The vacuum hose joins a laboratory pump at this pipe, which also houses a float valve against oil. Datum: the pump chamber's top land, heights in mm.

- Chamber: M20 × 1.5 thread below a counterbore 22 wide and 3.5 deep, for an O-ring 18 × 2.5. Vanes sweep 12 below the land.
- Tank roof: 27 hole, seat 41.6 up. A rubber washer 24.5 × 32 × 4 is squeezed to 3.2.
- Hose: wire-reinforced, 25 bore, 33 outside, pushed on and clipped.
- Inside, from the top: circlip for a 22 bore (groove 23 × 1.1), strainer 1.5 thick, rubber seat 4 thick, then a cage 22 wide and 22 high with a 16 ball.
- Room: an exhaust housing 21 from the axis. Top at most 92 up.
- Vacuum, vapour and oil inside. No zinc or paint there.
- 5,000 a year.

Every feature except the hexagon is round, so the pipe is turned from 32 mm hexagon bar in free-cutting steel. Nickel plating keeps rust off without putting zinc in the vacuum.

The hexagon takes the spanner and presses the roof washer, 44.8 mm above the land. Above it stand 42 mm of nipple, 25.4 mm across. Three 27 mm barbs take the upper half, sloped toward the hose's entry and steep behind, so the hose goes on more easily than it comes off. The lower half is left for the clip.

The top is bored 22 mm wide and 31 mm deep. The float parts and circlip stack to 28.5 mm, with 2.5 mm above them, and the cage rests on the step to a 20 mm bore.

At the foot the bore narrows to 15 mm, because the O-ring's neck is only 18 mm across and a 20 mm bore would cut it off. The threaded stub ends 10 mm down, 2 mm short of the vanes.

CAD program (OpenSCAD, mm):

```openscad
// Inlet pipe.

$fn = 96;
eps = 0.01;

AXIS_Z = 108;
LEAD_IN = 0.5;
INLET_FACE = 184.6;
COLLAR_GAP = 3.2;
INLET_D = 25.4;
INLET_TOP = 235;
// for a wire-reinforced vacuum hose 25 x 33 and its clip
BARBS = 3;
BARB_D = 27;
BARB_PITCH = 7;
INLET_BORE = 20;
INLET_THROAT = 15;
INLET_THREAD = 20;
INLET_THREAD_L = 10;
INLET_HEX = 32;
INLET_HEX_H = 5;
CLIP_DEPTH = 2.5;
CLIP_GROOVE = 23;
CLIP_SLOT = 1.1;
THROAT_TOP = 3;
FLOAT_ROOM = 22;
FLOAT_DEPTH = 31;
INLET_DECK = 35;
PORT_SEAT_DEPTH = 3.5;
INLET_Z = AXIS_Z + INLET_DECK;

// Stepped holes, each step a [diameter, depth], sunk from z = 0.
module holes(steps) {
    for (step = steps)
        translate([0, 0, -step[1]])
            cylinder(d = step[0], h = step[1] + eps);
}

// The chamfer at the mouth of a bore: cage, seat, strainer and circlip enter over it.
module lead_in(d) {
    translate([0, 0, -LEAD_IN - 1])
        cylinder(r1 = d / 2 - 1, r2 = d / 2 + LEAD_IN + eps, h = LEAD_IN + 1 + eps);
}

INLET_L = INLET_TOP - INLET_Z;
INLET_HEX_AT = INLET_FACE + COLLAR_GAP - INLET_Z;
BARB = [[INLET_D / 2, 0], [BARB_D / 2, 0.8], [BARB_D / 2, 1.3]];
NIPPLE = [
    for (k = [BARBS:-1:1]) for (p = BARB) [p[0], INLET_L - k * BARB_PITCH + p[1]],
    [INLET_D / 2, INLET_L]
];

r = INLET_D / 2;
t = INLET_THREAD / 2;
foot = -INLET_THREAD_L;
relief = -PORT_SEAT_DEPTH;

module pipe() {
    difference() {
        union() {
            translate([0, 0, INLET_HEX_AT])
                cylinder(r = INLET_HEX / 2 / cos(30), h = INLET_HEX_H, $fn = 6);
            rotate_extrude()
                polygon(concat(
                    [[0, foot], [t - 1, foot], [t, foot + 1], [t, relief],
                     [t - 1, relief], [t - 1, 0],  // the relief holds the O-ring
                     [r, 0]],
                    NIPPLE,
                    [[0, INLET_L]]
                ));
        }
        translate([0, 0, INLET_L]) {
            holes([
                [FLOAT_ROOM, FLOAT_DEPTH],
                [INLET_BORE, INLET_L - THROAT_TOP],
                [INLET_THROAT, INLET_L - foot + eps]
            ]);
            lead_in(FLOAT_ROOM);
        }
        translate([0, 0, INLET_L - CLIP_DEPTH - CLIP_SLOT])
            cylinder(d = CLIP_GROOVE, h = CLIP_SLOT);
    }
}

pipe();
```
